An encoder board has to stand square and centred over a magnet that spins on a servo motor's shaft, and this part carries it, 20,000 times a year, near a bracket that gets hot in service. From the bracket's floor upward, the part is centred in a 30 mm bore 2 mm deep; the magnet and its 12 mm hub turn inside, the magnet's top is at 7.8 mm, and the board's underside must be 2.2 mm above it. With angles from the line of two M2 board screws on a 25 mm circle, which run down into the bracket, there is a 1.6 mm locating hole in the floor at 60° and two in the board at -90° and -140°, all at 13.8 mm radius, and two screw heads 3.8 mm wide and 2 mm high stand on the floor at -60° and 120° on a 24 mm circle.

A ring 10 mm high sets the board's distance directly. I mould it in PPS with 40% glass, which keeps its size in the motor's heat, so the sensor does not wander.

The foot is 29.9 mm across, 0.05 mm free all round in the bore. The wall is 2 mm thick and leaves ample room for the hub. Two posts, 4.2 mm at the foot with 2.4 mm holes, guide the M2 screws and carry their clamping force straight down to the floor.

One 1.5 mm peg under the foot sets the angle, and two on top place the board. The board's pegs are not opposite each other, so it fits only one way. Two notches, 5 mm wide and 2.6 mm high, clear the screw heads on the floor. Walls have 1° of draft. The gate sits on a 0.5 mm flat, so its stub stays out of the centring bore.

The model, in CadQuery:

```python
"""Sensor holder."""

from math import cos, radians, sin
import cadquery as cq

DRAFT = 1
CORE_DRAFT = 3
GATE_FLAT = 0.5  # on a moulded rim that enters a close bore; the gate's stub stays inside it
ENCODER_TURN = 30  # of the board screws' line on the bracket; the holder is drawn with that line along x
RETAINER_TURN = -30
HOLDER_D, HOLDER_WALL, HOLDER_L, HOLDER_POST_D, HOLDER_HOLE, HOLDER_NOTCH = 29.9, 2, 10, 4.2, 2.4, (5, 2.6)
PEG_D = 1.5
PEG_L = 1.4
PEG_PCD = 27.6
FOOT_PEG_ANGLE = 60
BOARD_PEG_ANGLES = (-90, -140)
BOARD_PCD = 25


def polar(r, angle):
    return r * cos(radians(angle)), r * sin(radians(angle))


def turned(point, angle):
    c, s = polar(1, angle)
    return (point[0] * c - point[1] * s, point[0] * s + point[1] * c, *point[2:])


def pair(pcd, angle):
    return [polar(pcd / 2, angle), polar(pcd / 2, angle + 180)]


FOOT_PEG_SPOT = polar(PEG_PCD / 2, ENCODER_TURN + FOOT_PEG_ANGLE)


def holder_notches():
    """Room for the two screw heads on the bracket's floor."""
    return (
        cq.Workplane("XY")
        .polarArray(HOLDER_D / 2 - HOLDER_WALL / 2, RETAINER_TURN - ENCODER_TURN, 360, 2)
        .rect(3 * HOLDER_WALL, HOLDER_NOTCH[0])
        .extrude(HOLDER_NOTCH[1], taper=CORE_DRAFT)
    )


body = cq.Workplane("XY").circle(HOLDER_D / 2).extrude(HOLDER_L, taper=DRAFT)
bore = cq.Workplane("XY").circle(HOLDER_D / 2 - HOLDER_WALL).extrude(HOLDER_L, taper=DRAFT)
posts = (
    cq.Workplane("XY")
    .pushPoints(pair(BOARD_PCD, 0))
    .circle(HOLDER_POST_D / 2)
    .extrude(HOLDER_L, taper=-DRAFT / 2)
)
holes = (
    cq.Workplane("XY")
    .pushPoints(pair(BOARD_PCD, 0))
    .circle(HOLDER_HOLE / 2)
    .extrude(HOLDER_L, taper=DRAFT / 2)
)

# flat for the gate
gate_flat = (
    cq.Workplane("XY")
    .center(0, HOLDER_D / 2 - GATE_FLAT + HOLDER_WALL / 2)
    .rect(HOLDER_D, HOLDER_WALL)
    .extrude(HOLDER_L, taper=-DRAFT)
)

# two pegs locate the board
board_pegs = (
    cq.Workplane("XY", origin=(0, 0, HOLDER_L))
    .pushPoints([polar(PEG_PCD / 2, a) for a in BOARD_PEG_ANGLES])
    .circle(PEG_D / 2)
    .extrude(PEG_L, taper=CORE_DRAFT)
)

# one peg clocks the holder on the bracket
foot_peg = (
    cq.Workplane("XY")
    .pushPoints([turned(FOOT_PEG_SPOT, -ENCODER_TURN)])
    .circle(PEG_D / 2)
    .extrude(-PEG_L, taper=CORE_DRAFT)
)

holder = (
    body.cut(bore)
    .union(posts)
    .cut(holes)
    .cut(holder_notches())
    .cut(gate_flat)
    .union(board_pegs)
    .union(foot_peg)
)

result = holder
```
